Between a gripper's piston rod and its two pairs of toggle links sits a small cross head. The rod is 8 mm thick and ends in an M4 thread 7.5 mm long. The links turn on two 3 mm pins, 8 mm apart and square to the rod; the two links on each pin have their inner faces 6.1 mm apart. With the jaws open, the pins lie 13.9 mm below the cylinder body, and the cross head must meet the body there to end the stroke. At 7 bar the rod pushes with 220 N and pulls with 185 N. With the jaws shut the links stand 18° from level, so each pin carries 360 N. The fork around it is 12 mm wide. The yearly need is 400.

The gap between the links sets the thickness at 6 mm, so the part can be cut from plate: C45, ground to 5.95 to 6.00 mm, laser-cut, then drilled and tapped, and nickel plated. The grinding is needed because plate as rolled can be 0.2 mm or more over its size, and the links leave only 0.1 mm for that and the nickel.

It is 15 mm wide. Its top edge stands 13.9 mm above the pins and is itself the opening stop, so no separate one is needed. The pin holes are 3.1 mm, loose on pins that are held in the links. Each bears 360 / (3 × 6) = 20 MPa, and 1.9 mm of metal stands outside it.

The M4 thread enters from the top edge and leaves only 1 mm of wall on each face. That is enough here, because the rod's shoulder carries the 220 N push and the thread sees only the 185 N pull. The tapping hole ends above the pin holes. The lower corners are rounded to 3 mm.

The part in CadQuery (millimetres):

```python
"""Cross head."""

import math
import cadquery as cq

PITCH = {3: 0.5, 4: 0.7, 5: 0.8, 6: 1, 8: 1.25, 10: 1.5, 16: 2}  # ISO metric coarse
SIDES = (-1, 1)

JAW_OPEN = math.radians(15)
FORK_TOP = -273
JAW_PIVOT = (7, -340)
JAW_TAIL = (17, 32)
TAIL_T = 6
LINK_L = 21
LINK_W = 7
CROSS_X = 4
CROSS_D = 4
CROSS_THREAD = 7.5
PIN_D = 3
TAIL_AT = (JAW_PIVOT[0] + JAW_TAIL[0], JAW_PIVOT[1] + JAW_TAIL[1])
CROSS_Z = TAIL_AT[1] + math.sqrt(LINK_L**2 - (TAIL_AT[0] - CROSS_X) ** 2)
TAIL_OPEN = (
    JAW_PIVOT[0] + JAW_TAIL[0] * math.cos(JAW_OPEN) - JAW_TAIL[1] * math.sin(JAW_OPEN),
    JAW_PIVOT[1] + JAW_TAIL[0] * math.sin(JAW_OPEN) + JAW_TAIL[1] * math.cos(JAW_OPEN),
)
GRIP_STROKE = TAIL_OPEN[1] + math.sqrt(LINK_L**2 - (TAIL_OPEN[0] - CROSS_X) ** 2) - CROSS_Z
CROSS_TOP = FORK_TOP - CROSS_Z - GRIP_STROKE  # the cross head meets the body when the jaws are open

head = (
    cq.Workplane("XY", origin=(0, 0, -LINK_W / 2))
    .box(2 * CROSS_X + LINK_W, TAIL_T, CROSS_TOP + LINK_W / 2, centered=(True, True, False))
    .edges("|Y and <Z")
    .fillet(3)
    .edges("|Y and >Z")
    .fillet(1)
)

# pin holes for the links
head = (
    head.faces("<Y")
    .workplane(origin=(0, 0, 0))
    .pushPoints([(s * CROSS_X, 0) for s in SIDES])
    .hole(PIN_D + 0.1)
)

# blind thread, with the tap drill running on below it
depth = CROSS_THREAD + 1
pitch = PITCH[CROSS_D]
head = (
    head.faces(">Z")
    .workplane(origin=(0, 0, CROSS_TOP))
    .cboreHole(CROSS_D - pitch, CROSS_D, depth, depth + 3 * pitch)
)

result = head
```
